A clock needs a wheel and pinion that carry the drive from the seconds pinion down to the centre wheel, at 7.5 turns an hour. From the left bearing face, in mm: the centre wheel (60 teeth, module 0.4, shifted −0.3) lies 13.6 away at 7.0 to 8.2; the seconds pinion (8 teeth, module 0.3, shifted +0.3) lies 10.8 away at 12.8 to 15.2 and must turn eight times as fast; the right bearing face is at 18.4, and both bearings are 1.29 holes, 2.1 deep, coned out to 2.29 at the mouth. A fixed plate at 11.1 to 12.7 has a 4.5 hole round the axis, the hour wheel's rim comes within 1.3 of the axis at 0.3 to 3.9, the seconds wheel within 1.6 at 15.2 to 16.4, and on the centre wheel's axis stand a washer up to 13.1 and a pipe of 3.5 radius. The setting clutch can put 1.3 N mm on it; 50,000 a year.

The two meshes lie on opposite sides of the plate, so the piece is long: an 8-tooth pinion of module 0.4 below and a 64-tooth wheel of module 0.3 above, moulded together in acetal.

The pinion runs 6.9 mm, from the centre wheel up through the plate to the wheel. Its tips are 4.1 mm across, so it passes the 4.5 mm hole with 0.2 mm to spare. During assembly the hole keeps the long arbor upright.

Below the pinion the arbor thins to between 1.8 and 1.94 mm, which clears the hour wheel's rim by about 0.35 mm. The wheel is 1.2 mm thick and starts at 13.5 mm, 0.4 mm above the washer. Its teeth pass the pipe by 0.3 mm.

The clutch's 1.3 N mm is only 0.8 N at the pinion's 1.6 mm pitch radius. Pointed 1.2 mm pivots find the bearings as the case closes.

The model, in FreeCAD:

```python
"""Third wheel, along z; z = 0 lies 9.8 mm above the left bearing face."""

from math import acos, copysign, cos, pi, radians, sin, tan

import FreeCAD as App
import Part
from FreeCAD import Vector

COLUMN_W = 26
SHEET = 0.6
CAP_PLAY = 0.2  # a side, between two layers of sheet metal round the case
COVER_INSET = SHEET + CAP_PLAY
WALL = 1.8
PIN_DRAFT = 0.6
POINT = 0.3
DIMPLE_D = 2.2
DIMPLE_H = 0.3
HUB_GATE = (3.9, 0)
SIDE = COLUMN_W / 2 - COVER_INSET - SHEET
INSIDE, THRUST = SIDE - WALL, 8.6  # from z = 0 down to the left bearing face and up to the right one
THIRD_MESH = (8, 64, 0.3)
CENTRE_MESH = (8, 60, 0.4)
SHIFT = 0.3
BACKLASH = 0.12
WHEEL_T = 1.2
ARBOR_D = 1.8
PIVOT_D = 1.2
PIVOT_L = 2.1
END_PLAY = 0.1
CENTRE_Z = -2.8
THIRD_Z = 3.7


def pin(d, root, tip, draft=PIN_DRAFT):
    """A post or core pin along z, d across at its tip and wider at its root."""
    length = abs(tip - root)
    return Part.makeCone(
        d / 2 + length * tan(radians(draft)), d / 2, length, Vector(0, 0, root), Vector(0, 0, tip - root)
    )


def pointed(d, root, tip, point=POINT):
    """A pivot or peg along z with a pointed tip."""
    axis = Vector(0, 0, copysign(1, tip - root))
    shoulder = tip - copysign(point, tip - root)
    shank = Part.makeCylinder(d / 2, abs(shoulder - root), Vector(0, 0, root), axis)
    return shank.fuse(Part.makeCone(d / 2, d / 2 - point, point, Vector(0, 0, shoulder), axis))


def teeth(mesh, wheel, start, end):
    """The pinion (wheel = 0) or wheel (1) of a mesh: 20 degree involute teeth, shifted in the pinion's favour."""
    n, m = mesh[wheel], mesh[2]
    addendum, dedendum = 1 if n > 8 else 0.85, 1.35
    shift, pitch, pressure = -SHIFT if wheel else SHIFT, n * m / 2, radians(20)
    base, root, tip = pitch * cos(pressure), pitch + (shift - dedendum) * m, pitch + (shift + addendum) * m

    def polar(r, angle):
        return Vector(r * cos(angle), r * sin(angle), start)

    def flank(r, side, tooth):
        a = acos(min(1, base / r))
        half = (pi / 2 + 2 * shift * tan(pressure) - BACKLASH) / n + tan(pressure) - pressure - tan(a) + a
        return polar(r, 2 * pi * tooth / n + side * half)

    low = max(base, root)
    middle = (2 * low + tip) / 3
    gear = []
    for i in range(n):
        if low > root:
            gear.append(Part.LineSegment(flank(root, -1, i), flank(low, -1, i)))
        gear += [
            Part.Arc(flank(low, -1, i), flank(middle, -1, i), flank(tip, -1, i)),
            Part.LineSegment(flank(tip, -1, i), flank(tip, 1, i)),
            Part.Arc(flank(tip, 1, i), flank(middle, 1, i), flank(low, 1, i)),
        ]
        if low > root:
            gear.append(Part.LineSegment(flank(low, 1, i), flank(root, 1, i)))
        gear.append(
            Part.Arc(flank(root, 1, i), polar(root, 2 * pi * (i + 0.5) / n), flank(root, -1, (i + 1) % n))
        )
    outline = Part.Wire([curve.toShape() for curve in gear])
    return Part.Face(outline).extrude(Vector(0, 0, end - start))


pinion_z = CENTRE_Z - 0.4
wheel_z = THIRD_Z
left, right = -INSIDE + END_PLAY, THRUST - END_PLAY

dimple = Part.makeCylinder(DIMPLE_D / 2, 2 * DIMPLE_H, Vector(*HUB_GATE, wheel_z + WHEEL_T - DIMPLE_H))

result = (
    teeth(THIRD_MESH, 1, wheel_z, wheel_z + WHEEL_T)
    .cut(dimple)
    .fuse(teeth(CENTRE_MESH, 0, pinion_z, wheel_z))
    .fuse(pin(ARBOR_D, wheel_z + WHEEL_T, right))
    .fuse(pin(ARBOR_D, pinion_z, left))
    .fuse(pointed(PIVOT_D, left, left - PIVOT_L))
    .fuse(pointed(PIVOT_D, right, right + PIVOT_L))
)
Part.show(result)
```
